This part fixes a motor's speed controller to a drone's arm, in the rotor's wash; 1,500 are needed a year. The arm is 30 mm wide and 12.7 mm deep, with M3 holes on its centre line 10 mm either side of the holder's middle. The controller must lie beside the arm and no lower than its underside. Its board is 63.4 x 29.4 x 1.6 mm, with 4.4 mm square notches at the corners, and leads up to 4.5 mm thick run off both ends from beneath it. A 68 x 34 mm heat sink closes the top, 1.7 mm above the board, with M2 threads at 31 and 13.5 mm from its centre. Soft pads under the sink press the board down. Damp, dust and vibration are constant.

At 1,500 a year a mould pays, so tray and saddle become one piece in PA6-GF30, which stays stiff in warmth and vibration.

The saddle, 60 mm long and 3 mm thick, lies on the arm and hooks over its far side, with 0.2 mm of play a side. Two screws then only clamp, since the shape stops it turning. The tray is 20 mm high, with walls about 2 mm thick above the board, and its floor is flush with the arm's underside.

Ledges 1.4 mm wide along the long sides carry the board. Posts fill its notched corners and guide long M2 screws up into the sink. Both end walls have 19 mm windows open at the top, so a board with its leads already soldered drops straight in. Two 3 mm holes drain the floor.

The mould parts at the top of the arm. Walls draft 0.7° from there, and the shallow panel in the outer wall runs out at the bottom, so no slide is needed.

The part in CadQuery (millimetres):

```python
"""Controller holder. The arm runs along x; the origin is on its centre line at the holder's middle, 6.66 mm below the arm's underside."""

import math
import cadquery as cq

PLATE_T = 2.66
ARM_T = 12.7
Z_BOTTOM = 4  # from the ground to the drone's bottom plate, which is PLATE_T thick and lies under the arm
Z_ARM = Z_BOTTOM + PLATE_T
Z_MIDDLE = Z_ARM + ARM_T
M2_HOLE = 2.2
M3_HOLE = 3.2
ARM_W = 30
ESC_L = 68
ESC_W = 34
ESC_WALL = 2
SADDLE_L, SADDLE_T, SADDLE_LIP, SADDLE_PLAY, SADDLE_SCREWS = 60, 3, 2.5, 0.2, 20
ESC_Y = ARM_W / 2 + SADDLE_PLAY + ESC_W / 2
TRAY_BOTTOM, TRAY_TOP = Z_ARM, Z_ARM + 20  # flush with the arm, so that a landing is taken by the hub and the motor pads
TRAY_POST, TRAY_LEDGE, TRAY_DRAFT, TRAY_DRAIN_D, TRAY_DRAIN_X = 6.4, 1.4, 0.7, 3, 22
TRAY_WINDOW_W, TRAY_WINDOW_H = 19, 6
TRAY_PANEL = (52, 10, 0.8)  # it runs out at the bottom, so that the mould needs no slide
SINK_RIB_W = 5.5
SINK_SCREW_L = 16
SINK_GRIP = 3.5
SINK_SCREWS = [(sx * (ESC_L - SINK_RIB_W - 0.5) / 2, sy * (ESC_W - TRAY_POST - 0.6) / 2) for sx in (-1, 1) for sy in (-1, 1)]
BOARD_T = 1.6
BOARD_ROOM = 1.7
Z_ESC = TRAY_TOP - BOARD_ROOM - BOARD_T
Z_SINK_SCREW = TRAY_TOP + SINK_GRIP - SINK_SCREW_L


def tray_room(less, ledge=0):
    """The room between the tray's walls and corner posts, smaller all round by less."""
    x, y, post_x, post_y = (ESC_L / 2 - ESC_WALL - less, ESC_W / 2 - ESC_WALL - less - ledge, ESC_L / 2 - TRAY_POST - less, ESC_W / 2 - TRAY_POST - less)
    at_posts = cq.selectors.BoxSelector((-post_x - 0.1, -post_y - 0.1, -1), (post_x + 0.1, post_y + 0.1, 1))
    return (
        cq.Sketch()
        .rect(2 * post_x, 2 * y)
        .rect(2 * x, 2 * post_y)
        .clean()
        .vertices(">X or <X or >Y or <Y")
        .fillet(0.8 - less)
        .reset()
        .vertices(at_posts)
        .fillet(1 + less)
        .reset()
    )


def drafted_room(height, ledge=0):
    """The tray's room from the board's seat up or down by height, wider towards the top."""
    spread = height * math.tan(math.radians(TRAY_DRAFT))
    end = tray_room(-spread, ledge).moved(cq.Location(cq.Vector(0, 0, height)))
    return cq.Workplane("XY", origin=(0, ESC_Y, Z_ESC)).placeSketch(tray_room(0, ledge), end).loft(ruled=True)


def holder_outside():
    """Tray and saddle before they are hollowed; the mould parts at the top of the arm."""
    side = ARM_W / 2 + SADDLE_PLAY
    tray = cq.Sketch().rect(ESC_L, ESC_W).vertices().fillet(2).reset()
    parting = cq.Workplane("XY", origin=(0, ESC_Y, Z_MIDDLE)).placeSketch(tray)
    upper = parting.extrude(TRAY_TOP - Z_MIDDLE, combine=False, taper=TRAY_DRAFT)
    lower = parting.extrude(TRAY_BOTTOM - Z_MIDDLE, combine=False, taper=TRAY_DRAFT)
    saddle = (
        cq.Workplane("XY", origin=(0, -side - SADDLE_LIP, Z_MIDDLE))
        .box(SADDLE_L, 2 * side + SADDLE_LIP + 1, SADDLE_T, centered=(True, False, False))
        .edges("<Y and >Z")
        .fillet(2)
    )
    lip = (
        cq.Workplane("XY", origin=(0, -side - SADDLE_LIP / 2, Z_MIDDLE))
        .rect(SADDLE_L, SADDLE_LIP)
        .extrude(1 - ARM_T, taper=TRAY_DRAFT)
    )
    return upper.union(lower).union(saddle).union(lip)


def holder_inside():
    """The board's seat, the room under it, the ways for the leads and two drains."""
    floor = TRAY_BOTTOM + ESC_WALL
    bottom, top = TRAY_WINDOW_W / 2, (TRAY_WINDOW_W + 0.4) / 2
    window = (
        cq.Workplane("YZ", origin=(-ESC_L, ESC_Y, 0))
        .polyline([(-bottom, Z_ESC - TRAY_WINDOW_H), (bottom, Z_ESC - TRAY_WINDOW_H), (top, TRAY_TOP + 1), (-top, TRAY_TOP + 1)])
        .close()
        .extrude(2 * ESC_L)
        .edges("|X and <Z")
        .fillet(1.5)
    )
    drains = (
        cq.Workplane("XY", origin=(0, ESC_Y, TRAY_BOTTOM))
        .pushPoints([(TRAY_DRAIN_X, 0), (-TRAY_DRAIN_X, 0)])
        .circle(TRAY_DRAIN_D / 2)
        .extrude(ESC_WALL)
    )
    return (
        drafted_room(TRAY_TOP + 1 - Z_ESC)
        .union(drafted_room(floor - Z_ESC, TRAY_LEDGE))
        .union(window)
        .union(drains)
    )


def holder_panel():
    width, height, depth = TRAY_PANEL
    draft, foot = math.radians(TRAY_DRAFT), TRAY_BOTTOM - Z_MIDDLE
    floor = cq.Plane(
        origin=(0, ESC_Y + ESC_W / 2 - depth, Z_MIDDLE),
        xDir=(1, 0, 0),
        normal=(0, -math.cos(draft), math.sin(draft)),
    )
    outline = (
        cq.Workplane(floor)
        .polyline([
            (width / 2 + 0.2, foot - 1),
            (width / 2, foot + height),
            (-width / 2, foot + height),
            (-width / 2 - 0.2, foot - 1),
        ])
        .close()
    )
    face = cq.Face.makeFromWires(outline.val())
    face = face.fillet2D(2, cq.Workplane(obj=face).vertices(">Z").vals())
    return cq.Workplane(obj=cq.Solid.extrudeLinear(face, cq.Vector(0, ESC_WALL, 0)))


screw_cones = (
    cq.Workplane("XY", origin=(0, ESC_Y, TRAY_BOTTOM))
    .pushPoints(SINK_SCREWS)
    .eachpoint(lambda loc: cq.Solid.makeCone(2.1, 2, Z_SINK_SCREW - TRAY_BOTTOM).moved(loc))
)

holder = (
    holder_outside()
    .cut(holder_inside())
    .cut(holder_panel())
    .copyWorkplane(cq.Workplane("XY", origin=(0, ESC_Y, TRAY_TOP)))
    .pushPoints(SINK_SCREWS)
    .hole(M2_HOLE + 0.2)
    .cut(screw_cones)
    .copyWorkplane(cq.Workplane("XY", origin=(0, 0, TRAY_TOP)))
    .pushPoints([(-SADDLE_SCREWS / 2, 0), (SADDLE_SCREWS / 2, 0)])
    .hole(M3_HOLE + 0.2)
)

result = holder
```
